Please design the rigid centre of a diaphragm in an air valve. A silicone disc 8 mm across is heat-cured onto its underside, which is the datum. The disc has a 0.8 mm hole, 3.1 mm off centre.

Above, the part slides in an 8.3 mm bore that starts at 0.9 mm and ends in a flat roof at 5 mm. It must rise 1 mm and stop on that roof. A spring 3 mm across pushes it down and needs 3.8 mm of length when the valve is shut.

Air has to seep through the part into the space above, through an opening of at most a third of the area of a 0.7 mm hole. That path must stay open when the part rests on the roof. Air at up to 0.9 MPa can press it there with 45 N. Dry air, -10 to 50 °C. We make 20,000 a year.

Curing silicone onto the part means a hot mould, so I choose PPS with 40% glass, which stays stiff there. It is injection moulded.

The body is 8 mm across and 4 mm high, which leaves 1 mm to the roof. It has 0.15 mm of room all round in the bore, and a 0.4 mm chamfer at the top.

A 3.4 mm pocket takes the spring. Its floor is 1.2 mm up, which gives the spring its 3.8 mm. A slot 1.2 mm wide crosses the top at the same depth. The bleed opens into this slot, so the roof cannot cover it.

The bleed is 0.4 mm, with 0.126 mm² against 0.385 mm² for a 0.7 mm hole. It is drilled after moulding, because so thin a core pin would break easily. About 26 mm² of top face meets the roof, so 45 N gives under 2 MPa.

The model, in CadQuery:

```python
"""Stiffener."""

from math import radians, tan
import cadquery as cq

DRAFT = 0.5
ROUND = 0.4
DECK = 19
SEAT_Z = 12.5
LIFT = 1
POPPET_D, POPPET_T, DISC_T, VENT_W = 8, 1.5, 1.2, 1.2
BLEED_D = 0.4
BLEED_X = 3.1
MAIN_SPRING = {"wire": 0.2, "outer": 3, "active_coils": 5, "free_length": 5.3,
               "fitted_length": DECK - SEAT_Z - POPPET_T - DISC_T}
SLOPE = tan(radians(DRAFT))


def turned(*points):
    """The solid of an outline of (radius, z) points about the z axis."""
    return cq.Workplane("XZ").polyline(points).close().revolve(360, (0, 0), (0, 1))


def post(d, root, tip):
    """A drafted boss or core pin, d across at its tip."""
    return turned((0, root), (d / 2 + abs(tip - root) * SLOPE, root), (d / 2, tip), (0, tip))


drilled = True

height = DECK - SEAT_Z - POPPET_T - LIFT
stiffener = post(POPPET_D - 2 * height * SLOPE, 0, height).faces(">Z").edges().chamfer(ROUND)

# spring pocket, and a slot that keeps the bleed open at full lift
floor = cq.Workplane("XY", origin=(0, 0, DISC_T))
stiffener = (
    stiffener
    .cut(floor.circle(MAIN_SPRING["outer"] / 2 + 0.2).extrude(height))
    .cut(floor.rect(POPPET_D, VENT_W).extrude(height))
)
if drilled:
    stiffener = stiffener.cut(
        cq.Workplane("XY").center(BLEED_X, 0).circle(BLEED_D / 2).extrude(height, both=True)
    )

result = stiffener
```
